At the front end of each track on a solar panel washer, a free-running wheel turns the belt round and takes up to 900 N, 450 N from each run. The belt is 72 mm wide with its middle 57 mm from the track plate; its tooth tips run 40.5 mm from the wheel's axis, and a central row of lugs, 9 mm wide, runs at 36 mm. Two sealed 6002 bearings (15 × 32 × 9) sit on a fixed axle at 35 to 44 mm and 74 to 83 mm from the plate, and must stay tight in the wheel on panels at 70 °C, in water and grit. Annual need: 400.

Acetal doesn't corrode, runs quietly against the belt and turns easily from bar, so no tool is needed. The wheel is 80.9 mm across and 68 mm wide. Its central groove, 10.6 mm wide and 4.5 mm deep, guides the lugs and supports them at the same time as the rim supports the teeth.

Heat settles the bearing seats. Acetal grows about 100 millionths per degree more than steel, so from 20 to 85 °C a seat loosens by 0.65 % of its diameter. I bore the seats 0.65 % small, at 31.79 mm, which keeps the rings of a new wheel tight to 85 °C. That may not last: acetal slackens under a standing press fit and can lose about half its grip in a year. The 0.33 % left would make up for only 33 degrees, so the rings could work loose from about 53 °C, short of the 70 °C on the panels. Before a batch is made, a few wheels with their bearings in must be cycled between 20 and 70 °C for some weeks, then tried at 70 °C to see whether the rings turn in their seats. If they do, the wheel must be made of aluminium, which doesn't slacken like this, with its seats bored to 32 H7 and the rings fixed in them with retaining compound.

The seats open towards the two faces, so each bearing is pressed in from its own side against a land with a 27 mm bore. The belt's middle lies between the bearings, and they share the 900 N at about 500 and 400 N. Both faces are recessed to 60 mm across.

The part in FreeCAD (millimetres):

```python
"""Idler."""

import math
import FreeCAD as App
import Part
from FreeCAD import Vector

LEAD_IN = 0.5
TIGHT_PLASTIC = 0.0065
TUB_HALF = 200
TRACK_X = 257
TOOTH_R = 43.05
TOOTH_D = 5.1
GUIDE_W = 10.6
GUIDE_DEPTH = 4.5
RUN_PLAY = 0.05
WHEEL_W = 68
IDLER_R = TOOTH_R - TOOTH_D / 2 - RUN_PLAY
WHEEL_IN = TRACK_X - WHEEL_W / 2 - TUB_HALF  # this and the stations below: outward from the track plate
WHEEL_OUT = WHEEL_IN + WHEEL_W
IDLER_BEARINGS = (35, 74)


def section(profile):
    """The half section (r, z) of a round piece, for revolving about z."""
    points = [Vector(r, 0, z) for r, z in profile]
    return Part.Face(Part.makePolygon(points + points[:1]))


def tread_profile(r, floor):
    """A wheel's rim from its inner face to its outer one, with the groove for the track's guide lugs."""
    middle = (WHEEL_IN + WHEEL_OUT) / 2
    return [(r - 1, WHEEL_IN), (r, WHEEL_IN + 1), (r, middle - GUIDE_W / 2), (floor, middle - GUIDE_W / 2), (floor, middle + GUIDE_W / 2), (r, middle + GUIDE_W / 2), (r, WHEEL_OUT - 1), (r - 1, WHEEL_OUT)]


def seat(r, mouth, floor):
    """Profile of a bore from its chamfered mouth to its floor."""
    return [(r + LEAD_IN, mouth), (r, mouth + math.copysign(LEAD_IN, floor - mouth)), (r, floor)]


IDLER_SEAT = round(32 * (1 - TIGHT_PLASTIC), 2) / 2
IDLER = [*tread_profile(IDLER_R, IDLER_R - GUIDE_DEPTH), (30, WHEEL_OUT), (30, IDLER_BEARINGS[1] + 9), *seat(IDLER_SEAT, IDLER_BEARINGS[1] + 9, IDLER_BEARINGS[1]), (13.5, IDLER_BEARINGS[1]),
         (13.5, IDLER_BEARINGS[0] + 9), *seat(IDLER_SEAT, IDLER_BEARINGS[0], IDLER_BEARINGS[0] + 9)[::-1], (30, IDLER_BEARINGS[0]), (30, WHEEL_IN)]

wheel = section(IDLER).revolve(Vector(0, 0, 0), Vector(0, 0, 1), 360)

result = wheel
Part.show(result)
```
